A swimming toy's arm hangs on a rod that stands out from a turning crank disc, and the leg's link rides on the same rod. Outward from the disc's face:

- The disc has a hexagon hole, 3.4 mm across flats and 5.2 mm deep.
- The arm's first paddle starts at 42.5 mm and is 5 mm thick, with the same hexagon hole.
- The link is 3.5 mm thick with a 5.4 mm bore, centred on 16.85 mm. It slides on over one end and must turn freely.
- A slit collar, 9.5 mm long with a 4.2 mm bore, keeps the link in place on each side.
- The drive gives up to 4.8 N mm, and the link pushes with 0.9 N.
- A child may hold one arm and push the other. State the force that the rod stands at a hand 45 mm out from the disc and 61 mm from the rod's axis.
- 400,000 a year, used wet.

Torque has to pass from disc to arm without slip, so both ends are hexagons, 3.36 mm across flats and 5 mm long, with low pads that grip. Their roots flare by 0.2 mm into the sockets' lead-ins. The rod is moulded in ABS, lying with the hexagons' corners in the parting face, so it needs no slides.

Between the shoulders it is 4.4 mm thick, which the collars spring onto. A 5.2 mm journal carries the link with 0.2 mm of play. It is 3.9 mm long and its shoulders stop the collars, so the link keeps 0.2 mm on each side.

The drive is a light load: 4.8 N mm over 7.1 mm³ is 0.7 MPa in torsion, and the link's 0.9 N, 16.85 mm out, bends the rod at the disc with 15/3.95 = 3.8 MPa, so about 4 MPa in all. A held arm is not. At 2.4 N on the hand, bending gives 108/3.95 = 27 MPa and torsion 146/7.1 = 21 MPa at the disc. Together that is about 45 MPa, the limit for ABS.

The model, in CadQuery:

```python
"""Crank rod. Hexagon ends carry the arm's torque; the shoulder at x = 0 lies on the crank disc. A collar stops on each side of the link's journal"""

import math

import cadquery as cq

LEAD_IN = 0.3
PEG_SLIDE, PEG_GRIP, PAD, PAD_RAMP = 0.04, 0.08, 0.6, 0.7  # a peg slides in its hole, and grips it by sets of three low pads, with about 20 N a set
END_GRIPS = (1.5, 3.3)
RUNNING_PLAY = 0.2
DISC_Y = 27.5
KEY_L = 5
ROD_KEY = 3.4
CRANK_ROD_D, CRANK_JOURNAL, ROD_GROOVES = 4.4, 5.2, (3, 31.5, 36)
ARM_Y = 70
LINK_T = 3.5
ARC_Y = 40.1
ARC_T = 5
LINK_Y = ARC_Y + (ARC_T + LINK_T) / 2


def peg(hole, length, grips=None, keyed=False, blend=0):
    """A push-fit peg along z for a hole of this size, with a lead-in at its tip. grips: where its pads stand; half way, if left out.
    keyed: a hexagon, with its corners along x. blend: the hexagon's root flares into the hole's lead-in."""
    core, top = (hole - PEG_SLIDE) / 2, (hole + PEG_GRIP) / 2
    pads = (
        cq.Workplane("XZ")
        .polyline([(core / 2, -PAD / 2 - PAD_RAMP), (core - 0.02, -PAD / 2 - PAD_RAMP), (top, -PAD / 2), (top, PAD / 2), (core - 0.02, PAD / 2 + PAD_RAMP),
                   (core / 2, PAD / 2 + PAD_RAMP)])
        .close()
        .revolve(360, (0, 0, 0), (0, 1, 0))
        .intersect(cq.Workplane("XY").polarArray(core, 90, 360, 3).rect(core / 2, PAD).extrude(length, both=True))
    )
    part = cq.Workplane("XY")
    if keyed:
        part = part.polygon(6, 2 * core / math.cos(math.pi / 6))
    else:
        part = part.circle(core)
    part = part.extrude(length).faces(">Z").edges().chamfer(LEAD_IN)
    if blend:
        part = part.union(cq.Workplane("XY").polygon(6, 2 * (core + blend) / math.cos(math.pi / 6)).extrude(blend + 0.1, taper=45))
    for z in grips or [length / 2]:
        part = part.union(pads.translate((0, 0, z)))
    return part


length = ARM_Y - DISC_Y
collar_l = LINK_T + 2 * RUNNING_PLAY
grooves = (
    cq.Workplane("XY")
    .pushPoints([(x, CRANK_ROD_D / 2) for x in ROD_GROOVES])
    .circle(0.3)
    .revolve(360, (0, 0, 0), (1, 0, 0))
)
rod = (
    cq.Workplane("YZ")
    .circle(CRANK_ROD_D / 2)
    .extrude(length)
    .cut(grooves)
    .union(cq.Workplane("YZ", origin=(LINK_Y - DISC_Y - collar_l / 2, 0, 0)).circle(CRANK_JOURNAL / 2).extrude(collar_l))
)

key = peg(ROD_KEY, KEY_L, END_GRIPS, keyed=True, blend=0.2).val()
for x, direction in ((0, -1), (length, 1)):
    end = cq.Plane(origin=(x, 0, 0), xDir=(0, 1, 0), normal=(direction, 0, 0))
    rod = rod.union(cq.Workplane(obj=key.moved(cq.Location(end))))

result = rod
```
